A steel tube sticks out of the side of a machine at hand height, beside the place where an operator loads parts. Its outer end is open and needs closing for good.

- The tube is 100 mm wide and 50 mm high outside, with a 6 mm wall and 7 mm outer corner radii. Its end is sawn square.
- Electric leads run inside, so dust and fingers must stay out.
- Hands and sleeves brush past: no sharp edge, and nothing beyond the tube's outline.
- The closure carries no load except knocks.
- It is joined to the tube before the frame is powder-coated, and the joint should be continuous.
- 60 a year.

A flat plate over the tube's end is enough. I cut it by laser from 2 mm S235 sheet, the same steel as the tube, so the two weld together and take the same coating.

The plate measures 98 x 48 mm, 1 mm inside the tube's outline all round. That ledge gives the weld bead a corner to lie in. A MIG bead is about 3 mm wide, though, and can spill over the ledge, so it is ground smooth and flush with the tube's sides before coating. What is left in the corner is enough for a closure that only takes knocks. The corners have a 6 mm radius, which keeps the ledge even around the tube's 7 mm corners. The opening is 88 x 38 mm, so the plate overlaps the wall by 5 mm on every side.

Tumbling after cutting takes the sharpness off the edges. No holes or folds are needed.

The part in FreeCAD (millimetres):

```python
"""Outrigger cap."""

import FreeCAD as App
import Part
from FreeCAD import Vector

OUTRIGGER_WALL = 6
OUTRIGGER_CAP = Vector(2, 98, 48)

# The piece's own origin is its middle.
cap = Part.makeBox(*OUTRIGGER_CAP, OUTRIGGER_CAP * -0.5)
corners = [e for e in cap.Edges if abs(e.Length - OUTRIGGER_CAP.x) < 1e-6]
cap = cap.makeFillet(OUTRIGGER_WALL, corners)

result = cap
Part.show(result)
```
